In a robot joint this part holds the motor behind a greased gear; positions count forward from the gear's rear face, in mm. The gear offers a 50 bore and three M2 threads on a 65.6 circle from 0°, and leaves 15.5 free inside; the arm's shell has a 70 bore that ends on a shoulder at -3, with a 66 bore and reliefs for three screw heads behind. The stator is 58 across and lies from -23 to -5, its windings 2.5 longer at each end; the 20 shaft runs in a 20 x 27 x 4 bearing with its front at 2, and needs a 20 x 24 x 2 seal ahead of it. From behind, a cover with a 58 spigot enters from -34.5 to -29.5, with M2.5 threads at -32 (60°, 180°, 300°). Motor torque peaks at 1.5 N m; 40 a year.

Gear, bearing, seal and stator must share one axis, so the housing is turned from 6061 bar and then drilled and anodised.

A 2 mm spigot centres it in the gear. The 3 mm flange sits between the gear and the shell's shoulder. Behind it the tube is only 1.8 mm thick, 61.6 mm outside, which lets the M2 heads sit beside it.

The stator is bonded in, so its torque needs no key. The front wall thins to 1.5 mm before the windings and leaves them 1 mm of air.

Bearing and seal sit in a nose that reaches 5.5 mm into the gear, which saves length. The seal stands 0.5 mm ahead of the bearing, because touching the turning inner ring would wear it. A lip in front stops it.

The part in build123d (millimetres):

```python
"""Large motor housing. +z looks forward; the gear's rear face, from which the brief counts, lies at z = -25.5."""

import math
from functools import cache
from typing import NamedTuple
from build123d import *

REDUCER_FRONT = 3.5
GEAR_SETS = {20: (51, 29), 17: (43, 26.5), 14: (36, 23.5)}  # pitch circle and length of the full-length, hat-shaped strain wave set of each size
HOUSING_PILOT = 2
HOUSING_FLANGE, HOUSING_FRONT, SEAL = 3, 1.5, 2  # thickness of the motor housing's flange, its wall before the windings and its seal
SEAL_GAP = 0.5  # between the seal and the front bearing's turning ring
WINDING = 2.5
SHOULDER_LONG = 4
SCREW_RELIEF = 6
HOUSING_WALL = 1.8
THIN_BEARING = 4
CAM_KEY = 6
SPIGOT = 5
CHAMBER = 12
AXIAL_SCREWS = range(0, 360, 60)  # degrees
DOWELS = (90, 270)
BOARD_SCREWS = REAR_SCREWS = (60, 180, 300)  # degrees
ENCODER_GAP = 0.5
SHAFT_TAIL = 8  # of the motor shaft, behind the rear housing's face
CLOSE_FIT = 0.02


class Module:
    """One size of joint module. Ear: thread and radius of the link's screws, the link's web, its dowels' length, and the leads' height over the flange."""

    def __init__(self, name, d, gear, ratio, torque, peak, speed, stack, rotor, shaft, bearing, board, ear):
        self.name, self.gear, self.ratio, self.torque, self.peak, self.speed = name, gear, ratio, torque, peak, speed
        self.r, self.stack, self.rotor, self.shaft, self.bearing = d / 2, stack, rotor / 2, shaft / 2, (bearing + CLOSE_FIT) / 2
        self.board, self.brake = board / 2, d > 50
        self.kit = "Large" if self.brake else "Small"  # the two larger sizes share bearings, brakes, boards and covers
        self.tube, self.barrel, self.stator = self.r + 5, self.r + 4, self.r - 6
        self.body = self.stator + HOUSING_WALL
        self.teeth, self.reducer_back = GEAR_SETS[gear][0] / 2, REDUCER_FRONT - GEAR_SETS[gear][1]
        self.seat, self.wall = self.reducer_back - HOUSING_FLANGE, self.reducer_back - HOUSING_FRONT
        self.collar = SHOULDER_LONG - self.seat  # length of the thick ring that holds it
        self.bearing_front = self.wall + THIN_BEARING - 0.5  # the seal and the front half of this bearing lie inside the flexspline
        self.seal_at = self.bearing_front + SEAL_GAP
        self.nose, self.stack_front = self.seal_at + SEAL + 1, self.wall - WINDING - 1
        self.stack_end, self.spacer = self.stack_front - stack, 6.5 if self.brake else 4
        self.rear = self.stack_end - self.spacer  # front face of the rear housing
        self.shaft_end, self.board_at = self.rear - SHAFT_TAIL, self.rear - CHAMBER
        self.encoders, self.cover = self.board_at + ENCODER_GAP, 5 if self.brake else 7
        self.key, self.key_at = (18, self.stack_end + 3) if self.brake else (CAM_KEY, self.stack_end + 6)
        self.housing_circle, self.flange_circle, self.gear_pin_circle = self.r - 2.2, self.r - 3.5, self.r - 3.2
        self.relief_circle = self.r - 0.2 - SCREW_RELIEF / 2
        self.link_screw, self.link_circle, self.web, self.dowel_long, self.cable_loop = ear
        self.link_screws = [a for a in range(0, 360, 30) if a not in DOWELS] if self.brake else AXIAL_SCREWS
        self.dowel_circle = self.link_circle if self.brake else self.link_circle - 2
        step = 30 if self.brake else 60  # degrees
        self.radial_screws, self.gear_pins = range(step // 2, 360, step), range(30 if self.brake else 15, 360, 120)
        self.board_circle, self.chamber = self.board - 2.8, self.board - 5
        self.lead, self.lead_at = (1.9, 21.7) if self.brake else (1.4, 15)  # a motor lead of 1 or 0.5 mm2, and where it passes the rear housing
        self.lead_pad = self.chamber - 2


LARGE = Module("Large", d=70, gear=20, ratio=100, torque=60, peak=107, speed=180, stack=18, rotor=40, shaft=20, bearing=27, board=54, ear=(4, 22.5, 6, 12, 13))
CLEAR = {2: 2.2, 2.5: 2.7, 3: 3.4, 4: 4.5, 5: 5.5, 6: 6.6}
Z = Vector(0, 0, 1)


class Drilled(NamedTuple):
    """A hole: its mouth, direction, diameter and the depth of that diameter."""

    at: tuple
    along: Vector
    d: float
    depth: float
    thread: float = 0
    thread_depth: float = 0
    sink: float = 0
    reamed: bool = False
    fine: float = 0


def polar(r, angle, z=0):
    return Vector(r * math.cos(math.radians(angle)), r * math.sin(math.radians(angle)), z)


def outline(points, plane=Plane.XY):
    """A sketch through corners (x, y) or (x, y, radius)."""
    with BuildSketch(plane) as sketch:
        with BuildLine():
            Polyline(*[p[:2] for p in points], close=True)
        make_face()
        for x, y, radius in (p for p in points if len(p) == 3):
            fillet(sketch.vertices().sort_by_distance((x, y, 0))[0], radius)
    return sketch.sketch


def turned(points, mode=Mode.ADD):
    """Revolves corners (radius, z) about z."""
    revolve(outline(points, Plane.XZ), Axis.Z, mode=mode)


@cache
def hole_shape(d, depth, thread, thread_depth, sink):
    mouth = sink / 2 + 0.5 if sink else max(d, thread) / 2
    steps = [(d / 2, (sink - d) / 2)] if sink else [(mouth, thread_depth), (d / 2, thread_depth)] if thread else []
    with BuildPart() as hole:
        turned([(0, -0.5), (mouth, -0.5), *steps, (d / 2, depth), (0, depth + 0.3 * d)])
    return hole.part


def drill(holes):
    add([Plane(h.at, z_dir=h.along).location * hole_shape(*h[2:7]) for h in holes], mode=Mode.SUBTRACT)


def housing_outside(m):
    return [(m.r - 0.1, m.reducer_back), (m.r - 0.1, m.seat + 0.4), (m.r - 0.5, m.seat), (m.body, m.seat), (m.body, m.rear - SPIGOT)]


def housing_inside(m):
    """From the rear: stator seat, room for the windings, bearing seat, seal seat and lip."""
    end, lip = m.rear - SPIGOT, m.seal_at + SEAL
    return [(m.stator + 0.4, end), (m.stator, end + 0.4), (m.stator, m.stack_front), (m.stator - 1, m.stack_front), (m.stator - 1, m.wall), (m.bearing + 0.3, m.wall),
            (m.bearing, m.wall + 0.3), (m.bearing, m.bearing_front), (m.shaft + 2, m.bearing_front), (m.shaft + 2, lip), (m.shaft + 0.5, lip), (m.shaft + 0.5, m.nose)]


def housing_pilot(m):
    """The nose round the seal, and the spigot that stands in the flexspline's brim."""
    r, top = m.teeth - 0.5 - CLOSE_FIT / 2, m.reducer_back + HOUSING_PILOT
    return [(m.bearing + 1, m.nose), (m.bearing + 4, top), (r - 0.3, top), (r, top - 0.3), (r, m.reducer_back)]


def housing_holes(m):
    return ([Drilled(polar(m.housing_circle, a, m.reducer_back), -Z, CLEAR[2], 4) for a in AXIAL_SCREWS[::2]]
            + [Drilled(polar(m.body, a, m.rear - SPIGOT / 2), polar(-1, a), CLEAR[2.5], 3) for a in REAR_SCREWS])


m = LARGE

with BuildPart() as housing:
    turned(housing_outside(m) + housing_inside(m) + housing_pilot(m))
    drill(housing_holes(m))

result = housing.part
```
